This is the lowest and widest tube of a telescoping lamp stand for indoor use, 50,000 a year. Measured from its lower end, a hub with a 25.5 mm bore grips the foot, and two round pegs in that bore, 7.5 mm across, stand 10.2 mm up at 60 degrees either side of the hub's slit and reach in to a radius of 12.1 mm; they pull the tube with up to 300 N along its axis. A slider with a 25.6 mm bore runs on the outside, and a lock with a 25.5 mm seat sits on the top end. Inside slides a 382 mm tube with guides 23.6 mm across, which must pass the pegs; when closed, its upper end stands 34 mm above this tube's. The stand should pack as short as it can.

The neighbours leave a narrow ring for the metal: 25.5 mm seats outside and 23.6 mm guides inside. Drawn 6063-T6 tube of 25.4 mm with a 0.7 mm wall fits, and its 24.0 mm bore leaves the guides almost 0.4 mm of play.

The closed inner tube reaches 382 − 34 = 348 mm down, so I cut this one to 350 mm. That keeps the inner tube 2 mm off the bottom and adds no more to the pack.

Two 8 mm holes take the 7.5 mm pegs with room for drilling errors. The pegs reach 0.6 mm into the 0.7 mm wall, so they end short of the bore and the guides pass. At 300 N their contact is 2 × 7.5 × 0.6 = 9 mm², or 33 MPa, which the aluminium takes easily.

The tube is sawn, drilled in a jig and anodised black, which also gives the slider a hard surface to grip.

The part in FreeCAD (millimetres):

```python
"""Base tube."""

import FreeCAD as App
import Part
from FreeCAD import Vector

HUB_FLOOR = -13.2
HUB_PEG_HOLE = 8
HUB_PEG_WAYS = (-60, 60)
HUB_PEG_Z = -3
TUBE_D = (25.4, 22.225, 19.05, 15.875)
TUBE_WALL = 0.7
TUBE_L = (350, 382, 416, 433)  # this tube first, then the three that telescope inside it

tube = Part.makeCylinder(TUBE_D[0] / 2, TUBE_L[0]).cut(
    Part.makeCylinder(TUBE_D[0] / 2 - TUBE_WALL, TUBE_L[0])
)

# for the hub's pegs
peg_hole = Part.makeCylinder(
    HUB_PEG_HOLE / 2, TUBE_D[0], Vector(0, 0, HUB_PEG_Z - HUB_FLOOR), Vector(1, 0, 0)
)
for way in HUB_PEG_WAYS:
    tube = tube.cut(peg_hole.rotated(Vector(0, 0, 0), Vector(0, 0, 1), way))

result = tube
Part.show(result)
```
